Behind the upright plate at each side of a moving gantry, a member must stiffen the column between the drive and the beam's seat plate, whose underside is 956 mm above the floor. With the plate's outer face and the middle of its two guide blocks as datum, the seat is centred 66.5 mm to the rear, its outer screws have washers that begin 137 mm out, the blocks' inner screw washers begin 173 mm to the rear, and a motor with an oil line over it fills the space up to 636 mm above the floor. The beam's centre, 1152 mm above the floor, pushes with up to 3.8 kN along the travel; 120 are needed a year, and the column is stress-relieved after welding.

A closed section resists both the push along the travel and any twist from the beam, and it needs no work beyond two saw cuts. I take S235 tube, 203.2 x 127 mm with a 7.94 mm wall, long side along the travel.

The neighbours nearly settle the size. At 127 mm deep it stays 10 mm inside the seat's washers, and at 203.2 mm, centred under the seat, it passes the guide-block screws by 5 mm. It starts 640 mm above the floor, just over the oil line, and ends under the seat plate, so it is 316 mm long.

At its foot the push gives 3.8 kN x 0.51 m = 1.9 kN m, or 7 MPa in the tube alone. The size is there for stiffness. The lower end stays open, so no breather is needed.

The model, in FreeCAD:

```python
"""Column post. The origin is the centre of its lower end, x along the travel and z up: 63.5 out from the plate's outer face, 66.5 to the rear of the guide blocks' middle and 640 above the floor."""

import FreeCAD as App
import Part
from FreeCAD import Vector

SEAT_T = 22
HEAVY_WALL = 7.94
BEAM_Z = 1000
COLUMN_TOP = BEAM_Z - 2 * SEAT_T
POST_L, POST_W, POST_Z = 203.2, 127, 640  # along the travel, across it, and the foot's height above the floor


def rounded_bar(width, height, radius, length):
    """Solid bar with rounded corners, upright on the XY plane."""
    bar = Part.makeBox(width, height, length, Vector(-width / 2, -height / 2, 0))
    corners = [e for e in bar.Edges if e.BoundBox.ZLength > length / 2]
    return bar.makeFillet(radius, corners)


def tube(width, height, wall, length):
    """Hollow section, upright on the XY plane."""
    outer = rounded_bar(width, height, 2 * wall, length)
    inner = rounded_bar(width - 2 * wall, height - 2 * wall, wall, length)
    return outer.cut(inner)


def make_column_post():
    height = COLUMN_TOP - POST_Z
    return tube(POST_L, POST_W, HEAVY_WALL, height)


result = make_column_post()
Part.show(result)
```
